This wall closes one side of a bench instrument case, ties its front and rear posts together and carries half of a 1.8 kg electronics tray. From the wall's centre, x along the case and y up, it fits between post faces 370 mm apart and cover sheets 127 mm apart, and takes 6-32 screws into the posts at (±177, ±35) mm, M3 screws to the tray's brackets at (±132, -40.5), 6-32 screws for cable clips at (-110, 35), (0, 35) and (110, 35), M3 screws from outside for the top cover's skirt at (±140, 52.5), and M3 screws from below for the bottom cover at x ±140, 11 mm in from the wall's outer face. The clips hold mains wiring, so the wall must be earthed: it takes an M4 stud on its inner face at (-55, 10), with x to the right as seen from inside. The shop needs 200 a year, for dry rooms, and nobody can hold a loose nut inside once the covers are on.

A channel does all of this but the earth in one piece. I cut it from 2 mm 5052-H32, which bends at an inside radius of one thickness, and anodise it. The earth stud, M4 x 10 in AlMg3, is not in the model. It is welded on by capacitor discharge before the anodising, whose film insulates; a toothed washer under the earth tag bites through that film to the sheet.

The web is 127 mm high, so the covers bear on the two 18 mm flanges. The flanges also stiffen the long edges. At 369.2 mm the wall leaves 0.4 mm to each post.

The cover screws are driven from outside with no hand behind them, so their four places get 4.2 mm holes for press-in nuts: two in the web for the skirt, two in the lower flange. The 6-32 screws have 3.8 mm holes and the bracket screws 3.4 mm.

The model, in build123d:

```python
"""Side member."""

from build123d import *

DEPTH = 410
OPENING = 117
THICK = 2
THIN = 1.5
EDGE_R = 0.4
LEDGE = 5
POST_D = 20
TAIL_HOLE = 28
TAIL_PITCH = 70
SIDE_FLANGE, FLANGE_HOLE, COVER_PITCH = 18, 11, 280
FOOT_H = 13.5
SIDE_L, SIDE_H = DEPTH - 2 * POST_D - 2 * EDGE_R, OPENING + 2 * LEDGE
MID = FOOT_H + THIN + SIDE_H / 2
CLEAR6 = 3.8
CLEAR3 = 3.4
CLINCH_HOLE = 4.2
LOOM_PITCH, LOOM_UP = 110, 35  # the loom runs high along the walls, clear of the boards
TRAY_Z = 26
HANGER_HOLE = 14
HANGER_PITCH = (366, 264)
CUT = Mode.SUBTRACT


def spread(dx, dy, at=(0, 0)):
    """The corners of a rectangle about a point; two points where one side is 0."""
    return sorted({(at[0] + i * dx / 2, at[1] + j * dy / 2) for i in (-1, 1) for j in (-1, 1)})


def row(count, pitch):
    return [(k - (count - 1) / 2) * pitch for k in range(count)]


SIDE_SCREWS = spread(DEPTH - 2 * TAIL_HOLE, TAIL_PITCH)
HANGER_SCREWS = spread(HANGER_PITCH[1], 0, (0, TRAY_Z - THICK + HANGER_HOLE - MID))
SKIRT_SCREWS = spread(COVER_PITCH, 0, (0, SIDE_H / 2 - FLANGE_HOLE))
LOOM_SCREWS = [(x, LOOM_UP) for x in row(3, LOOM_PITCH)]


def channel(wide, high, t):
    return [(-(wide - t) / 2, high), (-(wide - t) / 2, t / 2), ((wide - t) / 2, t / 2), ((wide - t) / 2, high)]


SIDE_LINE = channel(SIDE_H, SIDE_FLANGE, THICK)


def holes(d, places):
    with Locations(*places):
        Hole(d / 2)


def fold(line, t, length):
    with BuildSketch(Plane.YZ) as section:
        with BuildLine():
            FilletPolyline(*line, radius=1.5 * t)
        trace(line_width=t)
    extrude(section.sketch, length / 2, both=True)


with BuildPart() as side:
    fold(SIDE_LINE, THICK, SIDE_L)
    holes(CLEAR6, SIDE_SCREWS + LOOM_SCREWS)
    holes(CLEAR3, HANGER_SCREWS)
    holes(CLINCH_HOLE, SKIRT_SCREWS)
    with BuildSketch(Plane.XZ.offset(SIDE_H / 2)):
        with Locations(*spread(COVER_PITCH, 0, (0, FLANGE_HOLE))):
            Circle(CLINCH_HOLE / 2)
    extrude(amount=-THICK, mode=CUT)

result = side.part
```
